- Joins the rear ends of two guide rods on a moving slide and strikes the stops at full stroke.
- Datum: midway between the rods, in the face that strikes; x across, z up.
- Rods: 40 diameter at x ±95, z 0, tapped M16, for screws 40 long on 27.4 mm spring washers.
- A headed pin, 18 diameter, 44 long, head 24, is pressed in from each side at z 28. It lies across a flat near the rod's end.
- A stop bolt, M27, strikes at x 107, z 47 with up to 7,850 N; an absorber with an 8 mm plunger at x -107, z 47.
- The slide may run over a flat bed at z -82.
- Its mass comes off the payload: 4.5 kg at most.
- 300 a year, in dusty halls.

The plate only has to tie two rod ends together and offer two stop faces, so metal in the middle is dead weight. A U-shaped opening 128 mm wide takes out about 3.5 kg. That outline suits a sand casting, and ductile iron takes the blows on its bare milled face.

It is 252 mm wide and 30 thick, with its lower edge at -79, 3 mm above the bed. The rods enter 18 mm deep seats, both bored in one set-up so the rods stay parallel. That leaves 9 mm under each screw's washer. The pin holes are reamed from the sides at mid-thickness, with 6 mm of iron in front and behind.

The bridge under the opening is 14 mm high. When the one bolt takes the whole thrust, the rod beside it must carry most of the load, and that case is still to be tested.

The part in CadQuery (millimetres):

```python
"""Rear plate. The stop face is z = 0, and z points out of it. Here y is up: it is the brief's z."""

import math
import cadquery as cq

GUIDE_X = 95
GUIDE_D = 40
EDGE = 0.5  # lead-in of the rod seats and pin holes
DRILL_POINT = 140
CLEARANCE = {12: 13.5, 16: 17.5, 20: 22}  # ISO 273 medium
BODY_BOTTOM = -82
DRAFT = 1
REAR_W = 252
REAR_TOP = 63
REAR_T = 30
BED_CLEAR = 3  # over a bed that the body's underside is bolted to
REAR_BOTTOM = BODY_BOTTOM + BED_CLEAR
REAR_TOP_R, REAR_BOTTOM_R, EAR_BEVEL = 12, 18, 20
CUT_X, CUT_FLOOR, CUT_R = 64, -65, 25
REAR_SEAT = 18
REAR_SCREW = 16
REAR_SINK_D = 30
REAR_SINK = 3
PIN_Z = 28
PIN_D = 18
PIN_DRILL = 48
PIN_SPOT_D = 25
PIN_SPOT = 2.5
SIDES = (-1, 1)


def slope(degrees):
    return math.tan(math.radians(degrees))


def point_of(d):
    """Height of a drill's point."""
    return d / 2 / slope(DRILL_POINT / 2)


def pair(x, y=0):
    return [(side * x, y) for side in SIDES]


def half_section(*points):
    """Half the section of a round piece about Z, from (diameter, z) corners."""
    return cq.Workplane("XZ").polyline([(d / 2, z) for d, z in points]).close()


def sunk(d, depth, lead=EDGE):
    """A flat-bottomed hole down from z = 0, with a lead-in."""
    section = half_section((0, 0), (d + 2 * lead, 0), (d, -lead), (d, -depth), (0, -depth))
    return section.revolve(360, (0, 0), (0, 1))


def drilled(d, depth, lead=EDGE):
    """A blind hole down from z = 0 that ends in the drill's point."""
    section = half_section((0, 0), (d + 2 * lead, 0), (d, -lead), (d, -depth), (0, -depth - point_of(d)))
    return section.revolve(360, (0, 0), (0, 1))


def rear_outline():
    right = [(REAR_W / 2, REAR_BOTTOM), (REAR_W / 2, REAR_TOP), (CUT_X + EAR_BEVEL, REAR_TOP), (CUT_X, REAR_TOP - EAR_BEVEL), (CUT_X, CUT_FLOOR)]
    left = [(-x, y) for x, y in reversed(right)]
    return (
        cq.Sketch()
        .polygon([*right, *left, right[0]])
        .vertices(">>Y[1]")
        .fillet(CUT_R)
        .reset()
        .vertices("(>X or <X) and >Y")
        .fillet(REAR_TOP_R)
        .reset()
        .vertices("<Y")
        .fillet(REAR_BOTTOM_R)
        .reset()
    )


plate = cq.Workplane("XY").placeSketch(rear_outline()).extrude(-REAR_T, taper=DRAFT)

for x, y in pair(GUIDE_X):
    plate = plate.cut(sunk(GUIDE_D, REAR_SEAT).translate((x, y, 0)))
plate = plate.cut(
    cq.Workplane("XY").pushPoints(pair(GUIDE_X)).circle(CLEARANCE[REAR_SCREW] / 2).extrude(-REAR_T)
)
plate = plate.cut(
    cq.Workplane("XY", origin=(0, 0, -REAR_T)).pushPoints(pair(GUIDE_X)).circle(REAR_SINK_D / 2).extrude(REAR_SINK)
)

for side in SIDES:
    spot = cq.Plane(
        origin=(side * (REAR_W / 2 - PIN_SPOT), PIN_Z, -REAR_T / 2),
        xDir=(0, 1, 0),
        normal=(side, 0, 0),
    )
    plate = plate.cut(cq.Workplane(spot).circle(PIN_SPOT_D / 2).extrude(PIN_SPOT))
    plate = plate.cut(cq.Workplane(obj=drilled(PIN_D, PIN_DRILL).val().moved(cq.Location(spot))))

result = plate
```
